Under a washing drone, a spray lance hangs from two crossbars, with one hanger at each crossing. Lance and crossbar are both 18 mm tubes. They cross at right angles, with the lance's axis 50 mm below the bar's.

Each tube is held from its far side by a cap with two M4 x 12 screws, 16 mm to either side of the tube's axis. The caps are 4.5 mm thick, and their faces stop 0.75 mm short of the axis.

Each hanger carries half the hose, 123 N downward, and half the jet's recoil, 25 N along the lance. The hose hangs midway between the hangers from a two-leg sling, screwed to the lance's caps 20 mm below its axis. The sling's legs slope only 16° from the lance, so each also pulls its cap toward the other hanger with 433 N. The tubes must not slip or turn. Spray and vibration; 300 a year.

Two half-round saddles at right angles, one above the other, make up the whole piece. It is milled from 6061 bar in two outlines, one from the front and one from the side, and then anodised.

Both saddles are 18 mm wide and stop 0.75 mm short of the tube's axis. With the caps' own 0.75 mm that leaves a 1.5 mm gap, so the screws clamp the tube and not the faces. Tightened to 1.5 N m, two M4 screws press with about 3.75 kN. The sling pulls on the lower cap alone, which the gap parts from the hanger, and takes up to 123 N off its press. At a friction of 0.15 the cap's side of the lance still holds 0.15 x (3.75 - 0.12) = 0.54 kN, against 433 N along it; the hanger's side holds as much, against the recoil's 25 N.

Each saddle is 20 mm long on its tube, and its ears spread to 40 mm for the screws. They are about 10 mm thick at the M4 threads, more than the screws reach. Between them the body narrows to a neck of 20 x 20, which 123 N loads with only 0.3 MPa. The lance takes the sling's inward pull as a strut; even if the neck took all the moment of its 20 mm lever, that would add only 433 x 20 / 1,333 = 6.5 MPa. The ears run into it on a slope.

The part in build123d (millimetres):

```python
"""Lance hanger. Two saddles at right angles: the lance lies along y at z = 0, the crossbar along x above it."""

import math
from collections import namedtuple
from build123d import *

SIDES = (1, -1)
BAR_D = 18
BAR_Z = 260
LANCE_D = 18
LANCE_Z = 210
HANGER_L = 40
HANGER_EAR = 8
HANGER_SCREW = 16
HANGER_GAP = 0.75
HANGER_NECK = 20
PITCH = {3: 0.5, 4: 0.7, 5: 0.8, 6: 1, 8: 1.25, 10: 1}  # M10 is the fine thread
Z = Vector(0, 0, 1)
Bore = namedtuple("Bore", "at along d depth kind", defaults=["drill"])  # kind: drill, blind, tap, blind tap, ream, spot face, countersink


def tan(angle):
    return math.tan(math.radians(angle))


def both_sides(half):
    """A whole outline from its right half."""
    return [*half, *[(-p[0], *p[1:]) for p in reversed(half)]]


def outline(corners, plane=Plane.XY):
    """A face from corners (u, v) or (u, v, radius)."""
    if sum(a[0] * b[1] - a[1] * b[0] for a, b in zip(corners, [*corners[1:], corners[0]])) < 0:
        corners = corners[::-1]
    with BuildSketch(plane) as face:
        Polygon(*[c[:2] for c in corners], align=None)
        for u, v, radius in [c for c in corners if len(c) > 2 and c[2]]:
            fillet(face.vertices().sort_by_distance((u, v, 0))[0], radius)
    return face.sketch.face()


def drilled(bores):
    """Cuts the holes; under a blind thread the core hole goes on for two pitches, and a blind hole ends in the drill's point."""
    cores = [b._replace(d=b.d - PITCH[b.d], depth=b.depth + 2 * PITCH[b.d]) for b in bores if b.kind == "blind tap"]
    cores += [Bore(b.at + b.along * b.depth, b.along, b.d, b.d / 2 / tan(59), "countersink") for b in bores if b.kind == "blind"]
    add([Solid.make_cone(b.d / 2, 0, b.depth, start) if b.kind == "countersink" else Solid.make_cylinder(b.d / 2, b.depth, start)
         for b in [*bores, *cores] for start in [Plane(origin=b.at, z_dir=b.along)]], mode=Mode.SUBTRACT)


HANGER_H = BAR_Z - LANCE_Z
HANGER_BORES = [*[Bore(Vector(0, s * HANGER_SCREW, HANGER_H - HANGER_GAP), -Z, 4, HANGER_EAR + 5, "tap") for s in SIDES], *[Bore(Vector(s * HANGER_SCREW, 0, HANGER_GAP), Z, 4, HANGER_EAR + 5, "tap") for s in SIDES]]
HANGER_STEPS = [(HANGER_L / 2, HANGER_GAP), (HANGER_L / 2, HANGER_GAP + HANGER_EAR - 3), (HANGER_NECK / 2, 18, 5)]


def hanger_section():
    with BuildSketch() as section:
        add(outline(both_sides([*HANGER_STEPS, (HANGER_NECK / 2, HANGER_H - HANGER_GAP)])))
        Circle(LANCE_D / 2, mode=Mode.SUBTRACT)
    return section.sketch


def hanger_side():
    with BuildSketch() as side:
        add(outline(both_sides([*[(p[0], HANGER_H - p[1], *p[2:]) for p in HANGER_STEPS], (HANGER_NECK / 2, HANGER_GAP)])))
        with Locations((0, HANGER_H)):
            Circle(BAR_D / 2, mode=Mode.SUBTRACT)
    return side.sketch


with BuildPart() as hanger:
    extrude(Plane.XZ * hanger_section(), HANGER_L / 2, both=True)
    extrude(Plane.YZ * hanger_side(), HANGER_L, both=True, mode=Mode.INTERSECT)
    drilled(HANGER_BORES)

result = hanger.part
```
